- Finger grip of a compressed-air valve. It shows at a glance whether the valve is open, and turns a cam by 90°, clockwise to shut, with up to 0.3 N m.
- Heights are from the top of the valve's block. A round neck, 12.2 mm across, rises to 7.7.
- The neck has two opposite lugs, each 30° wide and centred on the pipe's axis. They are 14.5 mm across at height 2.5 and narrow to 14.0 at 7.7. They are there to stop and hold the knob.
- The cam's tongue, 6.2 × 2.4 mm, stands from 7.8 to 14.3 and lies along the pipe when open.
- Exhaust leaves the neck through two 1.6 mm holes at height 4 and must be turned down, away from the face.
- Room: 20 mm across in any position, up to height 26.
- It must stay on when pulled by hand. 100,000 a year.

The knob must stretch over the lugs and then hold, so it is moulded in acetal, which is tough and springy. A bead inside the skirt narrows the 14.6 mm bore to 13.9 mm. It must open by about 4.5% to pass the 14.5 mm lugs, and snaps under them; the same bead strips off the mould's core.

Two 60° sectors inside the skirt meet the lugs. With the 30° lugs they leave 180 − 60 − 30 = 90° of turn, and the cam's tongue keeps the knob from going on a quarter turn wrong.

The blade lies along the pipe when open. It tapers from 16.3 to 14.3 mm wide and from 4.6 to 4 mm thick. The tongue's socket and two core holes hollow it, which keeps the plastic from sinking.

The 17.4 mm skirt ends 1.1 mm above the block, so exhaust is turned down and leaves sideways through that gap. Eight shallow flutes give grip.

CAD program (OpenSCAD, mm):

```openscad
// Knob, drawn open: z = 0 is the skirt's rim, 1.1 above the top of the valve's block, and x runs along the pipe.
// HEIGHT, LUG_Z and KNOB_Z count from the valve's underside, 23.8 below the top of the block.

$fn = 96;

HEIGHT = 41.5;
CORE_DRAFT = 0.6;
BLEND = 0.3;
PLAY = 0.25;
NECK_D = 12.2;
LUG_Z = 26.3;
LUG_ANGLE = 30;
TURN = 90;
JOURNAL_D = 6.2;
TONGUE_T = 2.4;
KNOB_Z = 24.9;
SKIRT_D = 17.4;
SKIRT_H = 7.8;
FLUTE_ANGLES = [36, 54];
FLUTE_R = 1.6;
FLUTE_DEPTH = 0.45;
BLADE_FOOT = 16.3;
BLADE_TOP = 14.3;
BLADE_BLEND = 1.8;
BLADE_EDGE = 0.6;
BLADE_FOOT_T = 4.6;
BLADE_TOP_T = 4;
SKIRT_BORE = 14.6;
CEILING = 6.8;
STOP_Z = 3.9;
CATCH = 0.36;
// coring of the blade
HOLLOW_X = 5.1;
HOLLOW_D = 2;
HOLLOW_H = 8.2;
KEY_PLAY = 0.2;
KNOB_H = HEIGHT - KNOB_Z;
eps = 0.01;

// What a core's draft comes to over that height.
function lean(height) = height * tan(CORE_DRAFT);

// A half outline from the axis outwards, revolved with its outer corners rounded.
module turned(r, points) {
    rotate_extrude()
        intersection() {
            offset(r = r) offset(delta = -r) {
                polygon(points);
                mirror([1, 0]) polygon(points);
            }
            translate([0, -1]) square([SKIRT_D, KNOB_H + 2]);
        }
}

// Ring sectors of that angle and height at z, one from each of the starts.
module sectors(inner_d, outer_d, angle, starts, z, height) {
    for (start = starts)
        rotate([0, 0, start])
            rotate_extrude(angle = angle)
                translate([inner_d / 2, z])
                    square([(outer_d - inner_d) / 2, height]);
}

// The section of the cam's tongue, a round with the two flats by which the knob turns the cam, drafted over its height.
module tongue(play, height) {
    d = JOURNAL_D + play;
    t = TONGUE_T + play;
    intersection() {
        cylinder(h = height, r1 = d / 2, r2 = d / 2 - lean(height));
        linear_extrude(height = height, scale = [1, 1 - 2 * lean(height) / t])
            square([2 * JOURNAL_D, t], center = true);
    }
}

foot = BLADE_FOOT_T / 2;
top = BLADE_TOP_T / 2;
sunk = SKIRT_H - 1;

// the blade, blended into the skirt and rounded at its ends
module blade() {
    intersection() {
        rotate([90, 0, 90])
            linear_extrude(height = 2 * SKIRT_D, center = true)
                offset(r = BLADE_EDGE) offset(delta = -BLADE_EDGE)
                    offset(r = -BLADE_BLEND) offset(delta = BLADE_BLEND)
                        polygon([[-SKIRT_D, 0], [SKIRT_D, 0], [SKIRT_D, SKIRT_H], [foot, SKIRT_H], [top, KNOB_H],
                                 [-top, KNOB_H], [-foot, SKIRT_H], [-SKIRT_D, SKIRT_H]]);
        turned(BLADE_EDGE, [[0, sunk], [BLADE_FOOT / 2, sunk], [BLADE_FOOT / 2, SKIRT_H],
                            [BLADE_TOP / 2, KNOB_H], [0, KNOB_H]]);
    }
}

// the skirt with four pairs of flutes
module skirt() {
    difference() {
        turned(BLEND, [[0, 0], [SKIRT_D / 2, 0], [SKIRT_D / 2 - lean(SKIRT_H), SKIRT_H], [0, SKIRT_H]]);
        for (angle = FLUTE_ANGLES, way = [1, -1], half = [0, 180])
            rotate([0, 0, way * angle + half])
                translate([SKIRT_D / 2 + FLUTE_R - FLUTE_DEPTH, 0, -eps])
                    cylinder(h = SKIRT_H + 2 * eps, r1 = FLUTE_R - lean(eps), r2 = FLUTE_R + lean(SKIRT_H + eps));
    }
}

// its hollow, with a bead that snaps under the neck's lugs
module hollow() {
    bore = SKIRT_BORE / 2;
    bead = LUG_Z - KNOB_Z;
    rotate_extrude()
        polygon([[0, -eps], [bore, -eps], [bore, 0], [bore - CATCH, bead - 1.5 * CATCH],
                 [bore - CATCH, bead - CATCH], [bore, bead],
                 [bore - lean(CEILING - bead), CEILING], [0, CEILING]]);
}

// two stops that leave the lugs only their quarter turn
module stops() {
    starts = [for (half = [0, 180]) LUG_ANGLE / 2 + TURN + half];
    sectors(NECK_D + PLAY, SKIRT_BORE + 1, 180 - TURN - LUG_ANGLE, starts, STOP_Z, CEILING - STOP_Z + eps);
}

difference() {
    union() {
        difference() {
            union() {
                blade();
                skirt();
            }
            hollow();
        }
        stops();
    }
    // the socket for the cam's tongue, and two core holes
    translate([0, 0, CEILING - eps])
        tongue(KEY_PLAY, HOLLOW_H + eps);
    for (x = [-HOLLOW_X, HOLLOW_X])
        translate([x, 0, CEILING - eps])
            cylinder(h = HOLLOW_H + eps, r1 = HOLLOW_D / 2 + lean(eps), r2 = HOLLOW_D / 2 - lean(HOLLOW_H));
}
```
